- Clicks a drone's folding arm into its open and its folded position, and keeps it there.
- Datum: the arm's hinge axis.
- Arm's knuckle: radius 7, with two upright notches of radius 2.05 whose centres lie 8.2 from the axis, so about 0.8 deep. They lie 2° beyond the arm's stops, and a hold in them should press the arm on the stops.
- Rests in the fuselage: two flat backs, 9.2 from the axis, facing it. They support whatever lies more than 10 to each side of the middle; end walls stand at 11.2.
- Height free between shelf and roof: 4.25.
- The rotor twists the arm with up to 0.02 N m. A hand must be able to fold it.
- 2,000 folds, outdoors.
- Fitted from above, before the roof closes.
- 240,000 a year.

The rests ask for a simple beam, so this is a strip, 22 long and 3.8 high, that lies 1 mm on each back with a nose bent in its middle. The nose has an outer radius of 2, to suit the notch, and flanks at 50°, so it climbs out under a firm push.

Thickness settles the force. A straight 0.4 mm strip over a 20 mm span would give about 23 N/mm; I estimate that the nose softens it to 19. The nose stands 0.3 too far forward for the notch: 6 N presses the arm on its stop. Between the notches it yields 1.1 and pushes with 21 N. I estimate that it takes 0.12 N m to leave a notch, six times the rotor's twist.

The stress is then 21 x 20 / 4 = 105 N mm over 0.101 mm³, about 1,040 MPa. Only hard spring strip bears that, and the life has to be tested. Stainless 301 needs no plating. The strip is cut to length and formed on a multi-slide, then tumbled.

CAD program (build123d, mm):

```python
"""Detent spring. A strip along x that lies on both ends, with its height along y and its nose toward +z.

The middle of its thickness is at z = 0. The arm's hinge axis runs along y at z = 9, which is HINGE_X - DETENT_X.
"""

import math
from build123d import *

HINGE_X = 31
NOTCH_D = 4.1
NOTCH_R = 8.2
DETENT_X = 22
DETENT_L = 22
DETENT_T = 0.4
DETENT_H = 3.8
DETENT_BEND_R = 1.6
DETENT_FLANK = 50
DETENT_PRELOAD = 0.3


def detent_flank():
    """The straight length of each flank of the detent spring's nose, and half the nose's width."""
    r, flank = DETENT_BEND_R + DETENT_T / 2, math.radians(DETENT_FLANK)
    rise = HINGE_X - NOTCH_R + NOTCH_D / 2 + DETENT_PRELOAD - DETENT_X - DETENT_T / 2
    straight = (rise - 2 * r * (1 - math.cos(flank))) / math.sin(flank)
    return straight, 2 * r * math.sin(flank) + straight * math.cos(flank)


r, (straight, half) = DETENT_BEND_R + DETENT_T / 2, detent_flank()
with BuildPart() as spring:
    with BuildSketch(Plane.XZ):
        with BuildLine():
            leg = Line((-DETENT_L / 2, 0), (-half, 0))
            for turn in (DETENT_FLANK, -2 * DETENT_FLANK, DETENT_FLANK):
                bend = JernArc(leg @ 1, leg % 1, r, turn)
                last = abs((bend % 1).Y) < 0.01
                leg = Line(bend @ 1, bend @ 1 + (bend % 1) * (DETENT_L / 2 - half if last else straight))
        trace(line_width=DETENT_T)
    extrude(amount=DETENT_H / 2, both=True)

result = spring.part
```
